- Turns on a painting robot's base and carries its shoulder. Datum: turning axis J1, z 0 under the foot; x back, y right.
- J1 reducer: seat z 258 facing down, pilot 160, 16 M8 on 175. Motor: face z 301, pilot 95, M8 on 115; 100 square, 183 long, withdrawn upward.
- J2, along y at x −175, z 495: same units, seat y 56 facing right, motor face y 13. Arm joint y 99. Cap y −107, M6 at (−99, 0), (50, 86), (74, −128) from J2.
- Fixed drum: radius 188, top z 256, mouth 332 round the turret's lip; seal ring on 330.
- End stop: pushes 26 kN on faces at y ±22, z 258–278, out to radius 200.
- Harness: box at x 132 (M5, y ±43); clip M5 at (82, 82, 262); M32 gland right, x 26, z 348.
- Zero plates, which mark each axis's zero: 20 × 8 × 1, glued at the joint faces on flats 179.6 from J1 and 105.9 from J2.
- J2 peak 1,029 N m. Paint mist. Keep light. 300 yearly, no dies.

Two drives at right angles need one stiff, closed body round them. A cored sand casting gives that without dies, and A356 keeps it light. Walls are 8 mm. The seats are milled from 3 mm of stock.

The J1 motor comes out through an opening of 212 × 160 mm in the top. That face slopes 20°, falling toward the back, and takes a flat lid with twelve M5 screws.

Each reducer sits in a bored pilot with its motor's seat directly behind. Five ribs, 8 mm thick, stiffen the deck round the J1 seat.

The stop lug is cast on at the front, 44 mm wide and 20 high. It stands 20 mm out of the disc. With 26 kN some 14 mm outside the disc's edge, its root bends at 364,000 / 6,450 = about 56 MPa.

The rim below carries a machined lip and groove for the seal ring.

CAD program (FreeCAD, mm):

```python
"""Turret."""

import math
import FreeCAD as App
import Part
from FreeCAD import Vector


def polar(radius, angle, about=(0, 0)):
    return about[0] + radius * math.cos(math.radians(angle)), about[1] + radius * math.sin(math.radians(angle))


def circle_of(pitch, count, first=0, about=(0, 0)):
    return [polar(pitch / 2, first + 360 * k / count, about) for k in range(count)]


def corners(x, y, about=(0, 0)):
    return [(about[0] + a * x, about[1] + b * y) for a, b in ((1, 1), (-1, 1), (-1, -1), (1, -1))]


J2_X, J2_Z = -175, 495  # from J1 and the foot's underside
DRAFT = math.tan(math.radians(1.2))
STOCK = 3
GLAND_FACE = 56
PIPE = 9.73  # G1/8
PITCH = {3: 0.5, 4: 0.7, 5: 0.8, 6: 1, 8: 1.25, PIPE: 0.907, 10: 1.5, 12: 1.75, 14: 2, 16: 1.5, 20: 1.5, 32: 1.5}
TAP_DRILL = {3: 2.5, 4: 3.3, 5: 4.2, 6: 5, 8: 6.8, PIPE: 8.8, 10: 8.5, 12: 10.2, 14: 12, 16: 14.5, 20: 18.5, 32: 30.5}
MOTOR_1500 = dict(pilot=95, screw=8, holes=circle_of(115, 4, 45))
RV40 = dict(od=190, body=160, back=26, screw=8, holes=circle_of(175, 16, 11.25), motor_z=-43)
ZERO_PLATE = (20, 8, 1)
ZERO_SEAT = 9
J1_ZERO = (179.6, 165)
J2_ZERO = (105.9, 189)
DRUM_H = 256
J1_SEAT, J1_FACE = 258, 206
DISC_R, DISC_TOP, DECK = 180, 299, (290, 298)
LIP, LIP_Z = (316, 330), 250
V_RING, V_GROOVE = (6.5, 8), 350  # width and fitted height: the seal sits on that lip, in a groove, and wipes the drum's top
LUG_X, LUG_Y, LUG_TOP = -200, 22, 278
SIDE = 103
NECK_R, BACK_R, BACK_KNEE = (160, 222), (176, 209), 352
NECK_BLEND, NECK_BLEND_H = (10, 16), 24  # into the disc, in front and at the sides
SLOPE, SLOPE_Z = 20, 499  # the hood's face, at x = 0
HATCH = (212, 160)
HATCH_X = 48
HOOD_FACE = (-122, 190)
HATCH_SCREWS = corners(100, 89) + corners(33, 89) + corners(113.5, 30)
TURRET_WALL = 8
SHOULDER_R, SHOULDER_LEFT, JOINT_Y = 108, -107, 99
J2_SEAT = 56
RIB_X, RIB_Y, RIB_TOP = (-33, -7), 155, 400
PAD_AT, PAD, PAD_H = (82, 380), (78, 42), 6
PAD_HOLES = corners(25.5, 9, PAD_AT)
TURRET_GLAND = (26, 348)
JUNCTION_X = 132
JUNCTION_HOLE = 36
JUNCTION_SCREWS = [(JUNCTION_X, side * 43) for side in (-1, 1)]
LOOP_R = 135
HANGER_AT = 45
HANGER_Z = 262
GREASE_40 = 68
NIPPLE = 6
BACK_FACE_40 = 150
DROP_ANGLE, DROP_AT, DROP_R, DROP_BLEND = -60, 113, 45, 60
SHOULDER_CAP = dict(holes=[polar(99, 180), polar(99, 60), polar(148, DROP_ANGLE)])
BASE_CLIP = dict(screw=18.5)  # with long legs, so that screw and driver pass its loop
HANGER_SCREW = polar(LOOP_R - BASE_CLIP["screw"], HANGER_AT)


def pos(x, y, turn=0):
    return App.Placement(Vector(x, y, 0), App.Rotation(Vector(0, 0, 1), turn))


def offset(plane, distance):
    return plane * App.Placement(Vector(0, 0, distance), App.Rotation())


def top(z):
    return App.Placement(Vector(0, 0, z), App.Rotation())


def under(z):
    return App.Placement(Vector(0, 0, z), App.Rotation(Vector(1, 0, 0), 180))


def left(y, x=0, z=0):
    return App.Placement(Vector(x, y, z), App.Rotation(Vector(1, 0, 0), 90))


def right(y, x=0, z=0):
    return App.Placement(Vector(x, y, z), App.Rotation(Vector(1, 0, 0), -90))


def rear(x, z=0):
    return App.Placement(Vector(x, 0, z), App.Rotation(Vector(1, 1, 1), 120))


def flipped(points):
    """Points of a side view, as a plane that looks to the right has them."""
    return [(x, -z) for x, z in points]


HOOD = App.Placement(Vector(HATCH_X, 0, SLOPE_Z - HATCH_X * math.tan(math.radians(SLOPE))), App.Rotation(Vector(0, 1, 0), SLOPE))


def zero_seat(radius, angle, face):
    """On a joint's upper face, a plane whose origin is the edge of the zero plate's flat."""
    return face * pos(0, 0, -angle) * pos(radius, 0)


DISC_ZERO = zero_seat(*J1_ZERO, under(J1_SEAT))
SHOULDER_ZERO = zero_seat(*J2_ZERO, right(JOINT_Y, J2_X, J2_Z))


def outline(points, plane):
    """A polygon's wire; a third number rounds that corner."""
    spots = [Vector(p[0], p[1], 0) for p in points]
    bends = []
    for k, p in enumerate(points):
        spot = spots[k]
        if len(p) < 3:
            bends.append((spot, None, spot))
            continue
        radius = p[2]
        a = (spots[k - 1] - spot).normalize()
        b = (spots[(k + 1) % len(spots)] - spot).normalize()
        half = a.getAngle(b) / 2
        reach = radius / math.tan(half)
        middle = spot + (a + b).normalize() * (radius / math.sin(half) - radius)
        bends.append((spot + a * reach, middle, spot + b * reach))
    edges = []
    for k, (start, middle, end) in enumerate(bends):
        before = bends[k - 1][2]
        if before.distanceToPoint(start) > 1e-6:
            edges.append(Part.LineSegment(before, start).toShape())
        if middle is not None:
            edges.append(Part.Arc(start, middle, end).toShape())
    return Part.Wire(edges).transformed(plane.toMatrix())


def oblong(width, height, radius, at=(0, 0)):
    return [(*p, radius) if radius else p for p in corners(width / 2, height / 2, at)]


def prism(plane, points, low, high):
    """Extrudes a polygon between two heights over the plane."""
    face = Part.Face(outline(points, offset(plane, low)))
    return face.extrude(plane.Rotation.multVec(Vector(0, 0, high - low)))


def spin(plane, profile, at=((0, 0),), seam=0):
    """Revolves (radius, height) points about the plane's normal, at each place; seam: the angle where the surface closes."""
    body = Part.Face(outline(profile, left(0))).revolve(Vector(0, 0, 0), Vector(0, 0, 1), 360)
    return [body.transformed((plane * pos(*p, seam)).toMatrix()) for p in at]


def post(plane, radius, height, at=((0, 0),), lean=DRAFT):
    """A round boss or pocket, with draft."""
    return spin(plane, [(0, 0), (radius, 0), (radius - lean * abs(height), height), (0, height)], at)


def bore(plane, diameter, depth, at=((0, 0),), lead=0, above=0):
    """A flat-bottomed hole or seat, with a lead-in if asked; above: cast metal that stands over the plane goes too."""
    r = diameter / 2
    mouth = [(r, -lead), (r + lead, 0), (0, 0)] if lead else [(r, above), (0, above)]
    return spin(plane, [(0, -depth), (r, -depth), *mouth], at)


def tapped(plane, size, depth, at, through=False):
    """A thread of that depth; a blind one has three pitches of drilled hole and the drill's point below it."""
    r, core, drilled = size / 2, TAP_DRILL[size] / 2, depth + 3 * PITCH[size]
    floor = [(0, -depth), (r, -depth)] if through else [(0, -drilled - 0.36 * core), (core, -drilled), (core, -depth), (r, -depth)]
    return spin(plane, [*floor, (r, 0), (0, 0)], at)


def trim(plane, width, height=None, at=(0, 0), depth=12):
    """Machines a face: takes off the stock that stands over the plane."""
    return [prism(plane, oblong(width, height or width, 0, at), 0, depth)]


def groove(plane, inside, outside, depth):
    """A ring groove in a face, between two diameters."""
    return spin(plane, [(inside / 2, 0), (inside / 2, -depth), (outside / 2, -depth), (outside / 2, 0)])


def zero_flat(seat):
    return [prism(seat, oblong(40, ZERO_PLATE[0] + 16, 7, (20, 0)), -ZERO_SEAT, 0.5)]


def ruled(sections):
    return Part.makeLoft(sections, True, True)


def drop_outline(plane, less=0, barrel=SHOULDER_R):
    """The shoulder's round, blended into the drop for the motor's plugs."""
    tip, big, small = polar(DROP_AT, DROP_ANGLE), barrel + DROP_BLEND, DROP_R + DROP_BLEND
    lean = math.degrees(math.acos((big**2 + DROP_AT**2 - small**2) / (2 * big * DROP_AT)))
    sides = []
    for angle in (DROP_ANGLE - lean, DROP_ANGLE + lean):
        centre = Vector(*polar(big, angle))
        inward = (Vector(0, 0, 0) - centre).normalize()
        outward = (Vector(*tip) - centre).normalize()
        sides.append([centre + v * (DROP_BLEND + less) for v in (inward, (inward + outward).normalize(), outward)])
    a, b = sides
    arcs = [a, (a[2], Vector(*polar(DROP_R - less, DROP_ANGLE, tip)), b[2]), b[::-1],
            (b[0], Vector(*polar(less - barrel, DROP_ANGLE)), a[0])]
    return Part.Wire([Part.Arc(*arc).toShape() for arc in arcs]).transformed(plane.toMatrix())


def hood_body(less, edge):
    """Neck and motor hood: round about J1 in front and behind, flat at the sides, sloping on top."""
    low, over = DECK[less > 0] - 4 * (less == 0), offset(HOOD, STOCK - (15 if less else 0))
    halves = []
    for side, rim in ((-1, [(NECK_R[0], DISC_TOP), (NECK_R[1], J2_Z)]), (1, [(BACK_R[0], DISC_TOP), (BACK_R[1], BACK_KNEE, 30), (BACK_R[1], J2_Z)])):
        profile = [(0, low), (rim[0][0] - less, low), *[(r - less, *rest) for r, *rest in rim], (rim[-1][0] - less, 600), (0, 600)]
        face = Part.Face(outline(profile, pos(0, 0, -90 * side) * left(0)))
        halves.append(face.revolve(Vector(0, 0, 0), Vector(0, 0, 1), 180))
    body = halves[0].fuse(halves[1]).removeSplitter()
    body = body.common(prism(left(0), [(-240, low), (240, low), (240, 600), (-100, 600), (-100, 540), (J2_X, J2_Z), (-240, J2_Z)], less - SIDE, SIDE - less))
    body = body.cut(prism(over, oblong(900, 900, 0), 0, 400)).removeSplitter().Solids[0]
    sides = [e for e in body.Edges if abs(abs(e.CenterOfMass.y) - SIDE + less) < 0.01 and e.CenterOfMass.z > low + 0.01]
    return body.makeFillet(edge, sides)


def neck_blend():
    foot, high = DISC_TOP - 1.5, DISC_TOP + NECK_BLEND_H

    def cove(start, end, radius):
        return [(start + radius + 1, foot - 3), (start + radius + 1, foot), (start, foot, radius), (end, high)]

    side = cove(SIDE + 1.5, SIDE - 2, NECK_BLEND[1])
    blend = spin(top(0), [(0, foot - 3), *cove(NECK_R[0] + 1, NECK_R[0] + 3, NECK_BLEND[0]), (0, high)])[0]
    return blend.common(prism(rear(0), [*side, *[(-y, *rest) for y, *rest in side[::-1]]], -DISC_R, DISC_R))


def turret_skin():
    axis, low = left(0, J2_X, J2_Z), LIP_Z - STOCK
    parts = [
        *spin(top(0), [(0, low), (DISC_R, low), (DISC_R, DISC_TOP - 1, 6), (0, DISC_TOP + 10)]),
        hood_body(0, 9),
        neck_blend(),
        *spin(axis, [(0, -JOINT_Y - STOCK), (SHOULDER_R - 0.2, -JOINT_Y - STOCK), (SHOULDER_R + 2.1, 0), (SHOULDER_R - 0.2, STOCK - SHOULDER_LEFT), (0, STOCK - SHOULDER_LEFT)],
              seam=DROP_ANGLE),
        ruled([drop_outline(offset(axis, y), -out, SHOULDER_R - 1) for y, out in ((0, 2.3), (STOCK - SHOULDER_LEFT, 0))]),
    ]
    for side in (-1, 1):  # side ribs, and the lug that meets the J1 stop
        parts.append(ruled([outline(oblong(RIB_X[1] - RIB_X[0] + 2 * out, RIB_TOP - DECK[0] + out, 4, (sum(RIB_X) / 2, (RIB_TOP + DECK[0] + out) / 2)), left(side * y))
                            for y, out in ((SIDE - 2, 1.2), (RIB_Y - 2, 0), (RIB_Y, -2))]))
        parts.append(ruled([outline(oblong(34 - out, LUG_TOP - low - 2 * out, 2, (LUG_X + 17 + out / 2, (LUG_TOP + low) / 2)), left(side * y))
                            for y, out in ((0, 0), (LUG_Y, 0.5))]))
    parts.append(ruled([outline(oblong(PAD[0] + out, PAD[1] + out, 4, PAD_AT), left(-y)) for y, out in ((SIDE - 1, 2), (SIDE + PAD_H, 0))]))
    parts += post(right(SIDE - 1), 26, 3 + STOCK, flipped([TURRET_GLAND]), lean=0.2)
    skin = parts[0]
    for part in parts[1:]:
        skin = skin.fuse(part)
    return skin.removeSplitter()


def turret_room():
    """The room for the J1 and J2 motors, and the pockets of their reducers."""
    axis, seat1, seat2 = right(0, J2_X, J2_Z), J1_SEAT - RV40["motor_z"], J2_SEAT + RV40["motor_z"]
    pocket, pilot = RV40["body"] / 2 - STOCK, MOTOR_1500["pilot"] / 2 - STOCK
    shoulder = left(SHOULDER_LEFT - STOCK, J2_X, J2_Z)
    room = hood_body(TURRET_WALL, 5)
    room = room.fuse(prism(HOOD, oblong(*HATCH, 12), STOCK - 22, STOCK))
    room = room.fuse(spin(axis, [(0, SHOULDER_LEFT - STOCK), (SHOULDER_R - 9, SHOULDER_LEFT - STOCK), (SHOULDER_R - 7, seat2 - STOCK), (0, seat2 - STOCK)],
                          seam=-DROP_ANGLE))
    room = room.fuse(post(shoulder, 28, -24, [polar(DROP_AT - 7, DROP_ANGLE)], lean=0))
    room = room.cut(spin(axis, [(0, seat2 - STOCK), (SHOULDER_R - 4, seat2 - STOCK, 5), (SHOULDER_R - 4, SIDE), (0, SIDE)], seam=180))
    room = room.cut(post(shoulder, 9, -30, SHOULDER_CAP["holes"], lean=0))
    room = room.cut(post(top(DECK[0]), BACK_FACE_40 / 2 - 1, seat1 + STOCK - DECK[0], lean=0))
    room = room.fuse(spin(axis, [(0, seat2 - STOCK - 1), (pilot, seat2 - STOCK - 1), (pilot, J2_SEAT - RV40["back"] + 1), (pocket, J2_SEAT - RV40["back"] + 1), (pocket, J2_SEAT + STOCK),
                                 (RV40["od"] / 2 - 2, J2_SEAT + STOCK), (RV40["od"] / 2 - 2, SIDE + 1), (0, SIDE + 1)]))
    low, seat, floor = LIP_Z - STOCK, J1_SEAT - STOCK, J1_SEAT + RV40["back"] - 1
    room = room.fuse(spin(top(0), [(0, low), (LIP[0] / 2, low), (LIP[0] / 2, 271, 5), (DISC_R - 11, 277, 5), (DISC_R - 11, DECK[0], 5), (102, DECK[0], 5), (100, seat), (pocket, seat),
                                   (pocket, floor), (pilot, floor), (pilot, seat1 + STOCK + 1), (0, seat1 + STOCK + 1)], seam=180))
    for turn in (45, 135, 180, 225, 315):  # ribs under the deck
        room = room.cut(prism(pos(0, 0, turn) * left(0), [(98, J1_SEAT + 4), (172, J1_SEAT + 4), (172, DECK[0] + 1), (98, DECK[0] + 1)], -4, 4))
    room = room.fuse(post(top(DECK[0] - 1), JUNCTION_HOLE / 2, 12, [(JUNCTION_X, 0)], lean=0))
    return room.cut(post(top(DECK[0] + 1), 8, HANGER_Z - STOCK - DECK[0] - 1, [HANGER_SCREW], lean=0))


def cycloidal_seat(plane, unit, motor, grease, back_face):
    """Seat, pilot and bolt ring of a cycloidal reducer, and its motor's seat behind."""
    floor, motor_face = offset(plane, -unit["back"] - 2), offset(plane, unit["motor_z"])
    wall = -unit["motor_z"] - unit["back"] - 2
    return [
        bore(plane, unit["body"], unit["back"] + 2, lead=1),
        bore(floor, motor["pilot"], wall + 6),
        bore(motor_face, back_face, 8),
        tapped(plane, unit["screw"], 2 * unit["screw"] + 2, unit["holes"]),
        tapped(floor, motor["screw"], wall, motor["holes"], through=True),
        tapped(floor, NIPPLE, wall, [(0, grease)], through=True),
    ]


turret = turret_skin().cut(turret_room())
for tools in [
    trim(under(LIP_Z), 440),
    spin(under(J1_SEAT), [(LIP[1] / 2, 0), (220, 0), (220, 12), (LIP[1] / 2, 12)]),
    bore(under(J1_SEAT), J1_FACE, 0, above=6),
    groove(under(J1_SEAT), LIP[1], V_GROOVE, V_RING[1] - (J1_SEAT - DRUM_H)),
    bore(under(HANGER_Z), 18, 0, flipped([HANGER_SCREW]), above=STOCK),
    tapped(under(HANGER_Z), 5, 16, flipped([HANGER_SCREW])),
    *cycloidal_seat(under(J1_SEAT), RV40, MOTOR_1500, GREASE_40, BACK_FACE_40),
    tapped(under(DECK[0]), 5, DECK[1] - DECK[0], JUNCTION_SCREWS, through=True),
    bore(right(JOINT_Y, J2_X, J2_Z), 2 * SHOULDER_R + 8, 0, above=8),
    bore(right(JOINT_Y, J2_X, J2_Z), RV40["od"] + 2, JOINT_Y - J2_SEAT),
    *cycloidal_seat(right(J2_SEAT, J2_X, J2_Z), RV40, MOTOR_1500, GREASE_40, BACK_FACE_40),
    bore(right(SIDE + 2), GLAND_FACE, 0, flipped([TURRET_GLAND]), above=6),
    tapped(right(SIDE + 2), 32, TURRET_WALL + 3, flipped([TURRET_GLAND]), through=True),
    trim(left(SHOULDER_LEFT, J2_X, J2_Z), 230, 280, (0, -20)),
    tapped(left(SHOULDER_LEFT, J2_X, J2_Z), 6, 14, SHOULDER_CAP["holes"]),
    tapped(left(-SIDE - PAD_H), 6, 8, PAD_HOLES),
    trim(HOOD, HOOD_FACE[1] - HOOD_FACE[0], 2 * SIDE + 10, (sum(HOOD_FACE) / 2, 0), 6),
    tapped(HOOD, 5, 16, HATCH_SCREWS, through=True),
    zero_flat(DISC_ZERO),
    zero_flat(SHOULDER_ZERO),
]:
    turret = turret.cut(tools)

result = turret.removeSplitter()
Part.show(result)
```
